Inside an electronics case, a steel partition sends cooling air through a window of 60 × 42 mm. Air must not take the short way over the partition's top.
- Datum: the back face of the front panel; the rear panel's inner face is 280 mm behind it
- The partition is 1.5 mm thick and ends 1 mm below a lid that slides in from the rear
- A cable notch, 84 mm wide, is centred at 201 mm; its trimmed sill lies 19 mm below the lid
- Cables cross the sill: a four-wire lead of about 6 mm at 170 mm, a 33 mm wide ribbon at 201 mm, and a screened lead of about 7 mm at 232 mm
- One face of the partition is free beside its top edge
- The lid must not rattle
- 400 a year

Open, the notch and the gap would offer 84 × 18 + 280 × 1 = 1,800 mm² beside a 2,500 mm² window, so much of the air would bypass it. A glued strip of soft foam closes both, all but the gates for the cables, and also damps the lid.

The strip is 20 mm high and starts at the sill, 19 mm below the lid. The lid therefore squeezes it by 1 mm, enough for contact while still letting the lid slide. Beside the notch, 18 mm of its height lies against the partition for the glue. Length is 279.2 mm, with 0.4 mm free at each end.

Three gates open downward from the lower edge: 8 × 7 mm, 36 × 5 mm and 9 × 8 mm. Of their 308 mm² the cables fill about 100 mm². Some 210 mm² stay open, 8% of the window, so air still takes the short way and this need is missed. The gates must shrink until the foam presses on the cables: 5 × 5 mm and 6 × 6 mm for the two round leads, and none for the ribbon, which is only about 1 mm thick. Then only the corners beside the round leads stay open, at most 6 × 6 + 7 × 7 − 67 = 18 mm², under 1% of the window. The strip can be set over cables that are already laid. Foam 6 mm thick stands by itself across the notch. It is laser cut from sheet, so the gates need no tool.

The model, in FreeCAD:

```python
"""Air seal. Closes the wall to the top cover, and keeps that from rattling.

Drawn flat: x runs rearward from the front panel's front face, 4 mm ahead of its back face;
y runs up from the trimmed sill, z through the foam's thickness.
"""

import FreeCAD as App
import Part
from FreeCAD import Vector

FOOT_H = 12
SHEET = 1.5
INNER_H = 53.5
SIDE_L = 280
MID = FOOT_H + SHEET + INNER_H
PANEL_T = 4
COVER_PLAY = 0.4
WALL_TOP = 119.5
NOTCH, NOTCH_Y, TRIM_T = (84, 19.5), 205, 1.5
TRIM_Z = WALL_TOP - NOTCH[1] + TRIM_T
POWER_POSTS = [(174, 90), (236, 90)]
SEAL_T, SEAL_SQUEEZE = 6, 1
SEAL_GATES = [(POWER_POSTS[0][0], 8, 7), (NOTCH_Y, 36, 5), (POWER_POSTS[1][0], 9, 8)]  # for the cables: place along x, width, height


def rounded_box(x, y, width, height, r):
    """Box of the seal's thickness with rounded upright edges, from its low corner."""
    box = Part.makeBox(width, height, SEAL_T, Vector(x, y, 0))
    return box.makeFillet(r, [e for e in box.Edges if e.BoundBox.ZLength > SEAL_T / 2])


def window(shape, points, size, r):
    """Round-cornered openings in the shape."""
    width, height = size
    return shape.cut([rounded_box(x - width / 2, y - height / 2, width, height, r) for x, y in points])


seal = rounded_box(PANEL_T + COVER_PLAY, 0, SIDE_L - 2 * COVER_PLAY, MID + INNER_H + SEAL_SQUEEZE - TRIM_Z, 0.5)
for y, width, height in SEAL_GATES:
    seal = window(seal, [(y, 0)], (width, 2 * height), 1)

result = seal.removeSplitter()
Part.show(result)
```
